This plate closes the top of a tilting drum round a spinning, very hot pot. It also carries the comb of tubes that sprays water and sauces into the pot. 500 a year.

Datum: the pot's axis, with y to the rear. The drum wall below measures 422 mm across and 468 mm front to rear outside, with 171 mm corner radii. The pot is 356 mm in diameter. Keep 5 mm round it, and 9 mm at the front, where it sags when loaded and tilted.

A collar of 189.5 mm inside radius will be welded on top. A heat shield of 184 mm inside radius is welded underneath, from the rear round to y = -63 on both sides.

The comb has eleven tubes, 13.5 mm apart, at y = 211. Their hose ends are 9 mm thick and must lift out upward. Its foot covers x = ±79, y = 203 to 227, with an ear at each end out to x = ±93, and two M4 screws enter from above through the ears at (±86, 210). Wash water runs over everything.

Wash water and weld seams on both faces point to 304. The plate is 1.5 mm thick, laser-cut, and stays flat. Its outline equals the drum wall's, so the wall can be welded along the edge.

The pot opening has two radii. Over the rear it is 184 mm, the shield's inner face, which leaves 6 mm round the pot. Forward of y = -70, where the shield has ended, it widens to 187.5 mm. That gives the sagging pot 9.5 mm and still leaves 2 mm of plate inside the collar.

The tubes share one slot, 146 x 11 mm. Eleven separate holes would have to be large enough for the 9 mm hose ends and would leave only thin webs between them. The comb's foot covers the slot completely.

A thread cut in 1.5 mm sheet would hold about two turns of M4. Two 5.4 mm seats therefore take clinch nuts from below. The outer edge is broken by 0.25 mm.

The model, in OpenSCAD:

```openscad
// Drum top.

$fn = 360;

CLINCH_4 = 5.4;  // seats of clinch nuts
EDGE_BREAK = 0.25;  // the cut edges of the outer panels, which are too large to tumble, are brushed to this before coating

SHELL_X = 211;
SHELL_Y = 234;
SHELL_R = 171;
LID_T = 1.5;
SHIELD_R = 184;
COMB_SCREWS = [[-86, 210], [86, 210]];
JETS = [for (k = [0:10]) 13.5 * (k - 5)];
JET_Y = 211;
eps = 0.1;

module drum_plan(inset = 0) {
    hull()
        for (x = [-1, 1], y = [-1, 1])
            translate([x * (SHELL_X - SHELL_R), y * (SHELL_Y - SHELL_R)])
                circle(r = SHELL_R - inset);
}

module drum_blank() {
    hull() {
        linear_extrude(LID_T)
            drum_plan(EDGE_BREAK);
        translate([0, 0, EDGE_BREAK])
            linear_extrude(LID_T - 2 * EDGE_BREAK)
                drum_plan();
    }
}

module openings() {
    circle(r = SHIELD_R);

    // the loaded pot sags this way
    intersection() {
        circle(d = 2 * SHIELD_R + 7);
        translate([-SHELL_X, -SHELL_Y])
            square([2 * SHELL_X, SHELL_Y - 70]);
    }

    hull()
        for (x = [JETS[0], JETS[10]])
            translate([x, JET_Y])
                circle(d = 11);

    for (spot = COMB_SCREWS)
        translate(spot)
            circle(d = CLINCH_4);
}

module drum_top() {
    difference() {
        drum_blank();
        translate([0, 0, -eps])
            linear_extrude(LID_T + 2 * eps)
                openings();
    }
}

drum_top();
```
